- Job: gives the column of a service robot's upper body a firm, flat place on the welded steel chassis.
- Datum: centre of the chassis bridge, on its top face; x across the robot, y to its back, z up.
- Below: the bridge, a steel tube 40 wide in y, 30 high and 360 long in x, with 2 mm walls.
- Above: the column's foot, a flat plate 156 (x) by 104 (y) and 8 thick. It has 9 mm holes at x ±40, y ±40 for M8 x 16 screws, put in from above.
- Load: 100 N in any direction, 366 mm above the foot's underside, so 37 N m; and up to 200 N of weight.
- Indoors, with a spilt drink now and then.
- 40 a year.

The bridge's 2 mm wall is too thin for M8 threads, and the foot's screws stand 20 mm outside its flanks. So a plate has to spread over the tube and carry the threads itself.

It's 8 mm S235, which welds to the bridge, laser-cut to 104 x 104 with 10 mm corners. That matches the foot's depth. The screws reach 8 mm past the foot, so the threads use the full thickness, one diameter, and the screws end flush.

A fore-and-aft push puts 37 N m / 80 mm = 460 N on one pair of screws. They bend the overhang on a 20 mm lever: 9,200 N mm over 104 x 8²/6 = 1,109 mm³ is 8 MPa.

The four threads are cut after welding, so that weld distortion can't shift their pattern.

The part in CadQuery (millimetres):

```python
"""Spine seat."""

import cadquery as cq


def grid(dx, dy):
    return [(x, y) for x in (-dx, dx) for y in (-dy, dy)]


SEAT_W, SLAB_T, FOOT_BOLTS = 104, 8, grid(40, 40)


seat = (
    cq.Workplane("XY")
    .rect(SEAT_W, SEAT_W)
    .extrude(SLAB_T)
    .edges("|Z")
    .fillet(10)
    .cut(cq.Workplane("XY").pushPoints(FOOT_BOLTS).circle(8 / 2).extrude(SLAB_T))
)

result = seat
```
